This piece joins a prosthetic thumb to the palm: the thumb swings with it and flexes on it. Datum: a point on the swing axis; x along that axis toward the fingers, y across, z out of the palm.

- Swings 68 degrees on a 4 mm shaft through a fixed block from x = -9.5 to 1.85, with a spring washer at the front. The block is rounded to 4.5 mm about the shaft; its shoulder meets the piece's flank at 68 degrees.
- A sprung 3 mm ball at x = -12 presses from below and must hold both end positions.
- Needs an adjustable stop against the palm, whose face lies at z = -5, and a 3 × 1 mm magnet facing down at x = 5, y = 7.2.
- The thumb's fork, 6.5 mm inside, flexes 40 degrees on a 3 mm pin at (0, 9) in x and z.
- A 1.52 mm strut is pinned by 2 mm at (2.0, 12.6); its end is rounded to 1.85 mm about the pin.
- The drive's steel block, 4.2 × 3.2 mm, starts at (-9.2, 15.3), slides 5.1 mm along a line at 106 degrees to x, and pushes with 380 N at the start and, stalled, with 310 N at the end. It sits in a fork 5.1 mm wide.
- 1,000 a year.

Bearing hubs, a pivot lug and a tall horn meet here at odd angles, so the piece is investment cast and only its holes and slots are cut. High-tensile brass CC765S runs against the steel shaft and block without bushes, and is strong enough for the horn, as the last paragraph shows.

Two hubs straddle the fixed block and spread the shaft's support over 22 mm. The rear one has two conical seats, 68 degrees apart, for the ball. Each hub has a tail: the rear one carries an M3 stop screw, the front one the magnet.

The strut's slot is 1.7 mm wide and ends in a half round at x = -0.75. The strut's end reaches back to x = 2.0 - 1.85 = 0.15, and the slot's straight walls run past it, to x = 0.1. If the half round ended at x = -0.25, the strut's square edges would overlap it by 0.07 mm; at x = -0.45 they would still catch it when the strut slides over by its 0.09 mm of play a side.

The horn is 4.8 mm thick, as much as the drive's fork allows with 0.15 mm of play a side. The block presses on its slot with 380 / (4.2 × 4.8) = 19 MPa. The slot is 3.3 mm wide and 12.5 mm long, for 9.3 mm of block and travel.

The push tries to bend the horn backward, so it has a belly behind the slot and a rounded root. Its stress is estimated at 87 MPa under the 380 N, and at 108 MPa with the drive stalled at the end of the slot. Common casting brass, CC754S, reaches about 120 MPa proof only in a metal mould; investment cast, it cools slowly as in sand, and has about 80 MPa, which is 28 MPa too little. CC765S has about 170 MPa proof cast in sand, or 170 / 108 = 1.6 times the highest stress; a load test must confirm it.

The model, in OpenSCAD:

```openscad
// Wishbone, investment cast in high-tensile brass CC765S.

$fn = 96;
eps = 0.01;

DRILL_POINT = 0.6;
PIVOT_D = 3.0;
PIN_D = 2.0;
PRESS = 0.02;
LUG_SLOT = 1.7;
SWING_RANGE = 68;
SWING_D = 4.0;
HUB_R = 4.5;
THUMB_RISE = 9.0;
THUMB_ANGLE = 36;
HUBS = [[-14.5, -9.5], [2.5, 7.5]];
WISHBONE_HALF = 3.1;
HORN_HALF = 2.4;
TAIL_L = 10.0;
TAIL_HALF = 2.0;
STOP_ARM = 7.2;
DIMPLE = 1.4;
THUMB_AXIS = 10.5;
THUMB_PIN_X = -3.7;
HORN_SLOT_ANGLE = 20;
HORN_SLOT = [-3.7, 8.8];
HORN_R = 3.9;
HORN_BACK = [[-11.0, 13.0, 6.0], [-13.0, 6.0, 1.4]];
HORN_CORNER = 1.5;
HORN_ROOT = [[0.2, 13.2, 1.5], [-3.2, 13.9, -1.5]];  // the blend between the horn and the pivot's lug
SLIDE_BLOCK = [4.2, 3.2, 5.0];  // along the horn's slot, across it, thick
SLIDE_PLAY = 0.1;  // its play across
THUMB_STRUT_ROOT = [3.7, 1.7];

function polar(r, angle, about = [0, 0]) = about + r * [cos(angle), sin(angle)];

function turned_by(point, angle, about = [0, 0]) =
    about + [point.x * cos(angle) - point.y * sin(angle), point.x * sin(angle) + point.y * cos(angle)];

function xy(p) = [p.x, p.y];
function unit(v) = v / norm(v);
function middle(span) = (span[0] + span[1]) / 2;

function arc(centre, r, from, sweep) =
    let (n = max(1, ceil($fn * abs(sweep) / 360)))
    [for (i = [0:n]) polar(r, from + sweep * i / n, centre)];

// A corner p of radius r, between the directions u and v of its two sides.
function rounded(p, u, v, r) =
    let (
        half = acos(u * v) / 2,
        centre = p + unit(u + v) * r / sin(half),
        start = p + u * r / tan(half) - centre,
        end = p + v * r / tan(half) - centre,
        from = atan2(start.y, start.x),
        sweep = (atan2(end.y, end.x) - from + 540) % 360 - 180
    )
    arc(centre, r, from, sweep);

// The points of a polygon of corners [x, y, radius].
function contour(corners) =
    let (n = len(corners))
    [for (k = [0:n - 1])
        let (
            p = xy(corners[k]),
            u = unit(xy(corners[(k + n - 1) % n]) - p),
            v = unit(xy(corners[(k + 1) % n]) - p),
            r = corners[k][2]
        )
        each (r == 0 ? [p] : rounded(p, u, v, r))];

// The outline of a belt laid anticlockwise round circles [x, y, radius]; a negative radius is a hollow.
function belt(circles) =
    let (
        n = len(circles),
        normals = [for (k = [0:n - 1])
            let (a = circles[k], b = circles[(k + 1) % n], d = xy(b) - xy(a))
            atan2(d.y, d.x) - acos((a[2] - b[2]) / norm(d))]
    )
    [for (k = [0:n - 1])
        let (
            r = circles[k][2],
            from = normals[(k + n - 1) % n],
            sweep = (normals[k] - from + 720) % 360 - (r < 0 ? 360 : 0)
        )
        each arc(xy(circles[k]), r, from, sweep)];

// Extrudes a sketch drawn in (y, z).
module along_x(x0, x1) {
    translate([x0, 0, 0]) rotate([90, 0, 90]) linear_extrude(x1 - x0) children();
}

// Extrudes a sketch drawn in (x, z).
module along_y(y0, y1) {
    translate([0, y1, 0]) rotate([90, 0, 0]) linear_extrude(y1 - y0) children();
}

module cross_hole(d, centre) {
    along_y(-20, 20) translate(centre) circle(d = d);
}

// A point of the open thumb, in the wishbone's frame: origin on the swing axis under the pivot.
function on_wishbone(point) = turned_by(point, THUMB_ANGLE, [0, THUMB_RISE]);

// The slot's frame in the side view (x, z): origin at the block's centre with the thumb open, X up the horn's slot.
slot_origin = on_wishbone([THUMB_PIN_X, THUMB_AXIS]);
slot_angle = 90 + THUMB_ANGLE - HORN_SLOT_ANGLE;

module horn_slot() {
    half = (SLIDE_BLOCK[1] + SLIDE_PLAY) / 2;
    translate(slot_origin) rotate(slot_angle)
        polygon(contour([
            [HORN_SLOT[0], -half, HORN_CORNER], [HORN_SLOT[1], -half, HORN_CORNER],
            [HORN_SLOT[1], half, HORN_CORNER], [HORN_SLOT[0], half, HORN_CORNER]
        ]));
}

module wishbone_casting() {
    rear = HUBS[0][0];
    gap0 = HUBS[0][1];
    gap1 = HUBS[1][0];
    front = HUBS[1][1];
    along_y(-WISHBONE_HALF, WISHBONE_HALF)
        polygon(contour([
            [rear, 0, 0], [gap0, 0, 0], [gap0, HUB_R + 0.3, 0], [gap1, HUB_R + 0.3, 0],
            [gap1, 0, 0], [front, 0, 0], [front, 5.0, 1.5], [4.4, 9.0, 2], [4.4, 14.8, 2.2],
            [-0.6, 14.8, 1.5], [-4.0, 10.5, 3], [rear, 7.5, 2.5]
        ]));

    high = turned_by([HORN_SLOT[1] - 1.7, 0.15], slot_angle, slot_origin);
    along_y(-HORN_HALF, HORN_HALF)
        polygon(belt([[-8.4, 9.6, 4.6], each HORN_ROOT, [high.x, high.y, HORN_R], each HORN_BACK]));

    for (hub = HUBS)
        along_x(hub[0], hub[1]) {
            circle(HUB_R);
            polygon(contour([[0, -TAIL_HALF, 0], [TAIL_L, -TAIL_HALF, 1], [TAIL_L, TAIL_HALF, 1], [0, TAIL_HALF, 0]]));
        }
}

// The two detent seats in the rear hub.
module dimples() {
    for (angle = [0, SWING_RANGE])
        translate([middle(HUBS[0]), 0, 0]) rotate([-angle, 0, 0]) translate([0, 0, -HUB_R])
            rotate_extrude()
                polygon([
                    [0, -0.1], [DIMPLE + 0.1, -0.1], [0.5, DIMPLE - 0.5],
                    [0.5, DIMPLE - 0.3], [0, DIMPLE - 0.3 + 0.5 * DRILL_POINT]
                ]);
}

module wishbone() {
    difference() {
        wishbone_casting();
        along_x(HUBS[0][0] - eps, HUBS[0][0] + 30) circle(d = SWING_D + 0.03);
        cross_hole(PIVOT_D + 0.03, [0, THUMB_RISE]);
        cross_hole(PIN_D - PRESS, on_wishbone(THUMB_STRUT_ROOT));
        along_y(-5, 5) horn_slot();
        // its straight walls run past the strut's end
        translate([0, 0, THUMB_RISE + 0.6])
            linear_extrude(20 - THUMB_RISE - 0.6)
                hull() for (x = [0.1, 8]) translate([x, 0]) circle(d = LUG_SLOT);
        translate([middle(HUBS[0]), STOP_ARM, -TAIL_HALF - eps])
            cylinder(d = 3.0, h = 2 * TAIL_HALF + 2 * eps);
        translate([middle(HUBS[1]), STOP_ARM, -TAIL_HALF - eps])
            cylinder(d = 3.1, h = 1.0 + eps);
        dimples();
    }
}

wishbone();
```
